This lid closes the dry case of an underwater robot and carries its control board. Datum: the middle of the sealing face.
- The case's rim is 200 x 133 mm round an opening of 170 x 104 with 10 mm corners. A 3 mm sealing cord runs 4.5 mm outside the opening.
- Eight M4 screws: 30 and 88 mm to each side, 62.5 fore and aft.
- The board, 150 x 72, hangs below on six M3 screws at 0 and 69 to each side, 19 behind and 41 ahead. Its upper side needs air for solder joints.
- Five sensor leads enter through M12 glands, 40 behind the middle, at 24, 48 and 72 left and 48 and 72 right. An M5 test plug goes between them.
- Neighbours leave 68 mm fore and aft.
- 3 m of chlorinated water, and a test at 0.5 bar from inside. 150 a year.

What matters is a flat sealing face with the board's seats true to it, so the lid is milled from 6061 plate with face, pocket and holes cut in one set-up, and then anodised. It is 10 mm thick and follows the rim's 200 x 133 outline.

A pocket 4 mm deep matches the case's opening and gives the board's solder side its air. Six bosses, 10 mm across, are left standing level with the sealing face, tapped M3 to 5.5 mm deep. They stay blind, so the board's screws make no leak path.

Under the pocket 6 mm remains. At 0.5 bar over the 113 mm between the seal's long sides, that is about 0.52 x 0.05 x 113² / 6² = 9 MPa. The 20,000 mm2 inside the cord then pull with 1,000 N, or 125 N a screw.

The M12 holes stand in a row behind the board, with the M5 test hole 12 mm right of the middle.

CAD program (build123d, mm):

```python
"""Case lid. Sealing face on z = 0. The board hangs on the bosses in its pocket; the closed case is leak tested at 0.5 bar through the plug's hole."""

import math
from functools import cache
from build123d import *

SIDES = (-1, 1)  # left, right
CLEAR = {3: 3.4, 4: 4.5, 5: 5.5, 6: 6.6, 10: 10.2}  # clearance holes
PITCH = {3: 0.5, 4: 0.7, 5: 0.8, 6: 1, 8: 1.25, 10: 1.5, 12: 1.5, 16: 1.5, 25: 1.5}
SIDE_X = 100
CASE_HALF = 56
CASE_WALL = 4
CASE_END = 15
CASE_R = 10
RIM_HALF = 66.5
LID_T, LID_POCKET, LID_SCREW_X, LID_SCREW_Y = 10, 4, (-88, -30, 30, 88), 62.5
LEAD_GLAND_X, LEAD_GLAND_Y, LID_PLUG = (-72, -48, -24, 48, 72), 40, (12, 40)
BOARD_Y = -11
BOSS_D = 10
BOARD_HOLES = [(x, y) for x in (-69, 0, 69) for y in (-30, 30)]


def tan(angle):
    return math.tan(math.radians(angle))


def outline(points):
    """A polygon from (u, v) or (u, v, radius) corners."""
    face = Face(Wire.make_polygon([(p[0], p[1], 0) for p in points]))
    for u, v, radius in (p for p in points if len(p) == 3):
        face = face.fillet_2d(radius, [min(face.vertices(), key=lambda c: math.hypot(c.X - u, c.Y - v))])
    return face if face.normal_at().Z > 0 else -face


def half_section(points):
    """The half section of a round piece from (r, z) corners; a third figure is a radius, or a chamfer if it is negative."""
    corners = []
    for before, p, after in zip(points[-1:] + points[:-1], points, points[1:] + points[:1]):
        if len(p) == 3 and p[2] < 0:
            corners += [tuple(a - p[2] * (b - a) / math.dist(p[:2], q[:2]) for a, b in zip(p[:2], q[:2])) for q in (before, after)]
        else:
            corners.append(p)
    return Plane.XZ * outline(corners)


def tapped(d, depth):
    """The (r, z) corners of a blind tapped hole that goes down from z = 0, from its point to its mouth."""
    core, drilled = (d - PITCH[d]) / 2, depth + 2 * PITCH[d]
    return [(0, -drilled - core / tan(70)), (core, -drilled), (core, -depth), (d / 2, -depth), (d / 2, 0)]


@cache
def tapped_hole(d, depth):
    return Solid.revolve(half_section(tapped(d, depth) + [(0, 0)]), 360, Axis.Z)


def at(point, z_dir=(0, 0, 1), x_dir=None):
    return Location(Plane(point, z_dir=z_dir, x_dir=x_dir or ((0, 1, 0) if abs(z_dir[0]) == 1 else (1, 0, 0))))


BELOW = (0, 0, -1)
LID_SCREWS = [(x, s * LID_SCREW_Y) for s in SIDES for x in LID_SCREW_X]
ROOM = (2 * (SIDE_X - CASE_END), 2 * (CASE_HALF - CASE_WALL))  # the opening at the rim
LID_BOSSES = [(x, BOARD_Y + y) for x, y in BOARD_HOLES]
BOARD_THREAD = 5.5


def lid_pocket():
    with BuildSketch() as pocket:
        RectangleRounded(*ROOM, CASE_R)
        with Locations(*LID_BOSSES):
            Circle(BOSS_D / 2, mode=Mode.SUBTRACT)
    return pocket.sketch


pocket = lid_pocket()
with BuildPart() as lid:
    with BuildSketch():
        RectangleRounded(2 * SIDE_X, 2 * RIM_HALF, 4)
        for d, spots in ((CLEAR[4], LID_SCREWS), (12, [(x, LEAD_GLAND_Y) for x in LEAD_GLAND_X]), (5, [LID_PLUG])):
            with Locations(*spots):
                Circle(d / 2, mode=Mode.SUBTRACT)
    extrude(amount=LID_T)
    extrude(pocket, amount=LID_POCKET, mode=Mode.SUBTRACT)
    with Locations(*[at((*p, 0), BELOW) for p in LID_BOSSES]):
        add(tapped_hole(3, BOARD_THREAD), mode=Mode.SUBTRACT)

result = lid.part
```
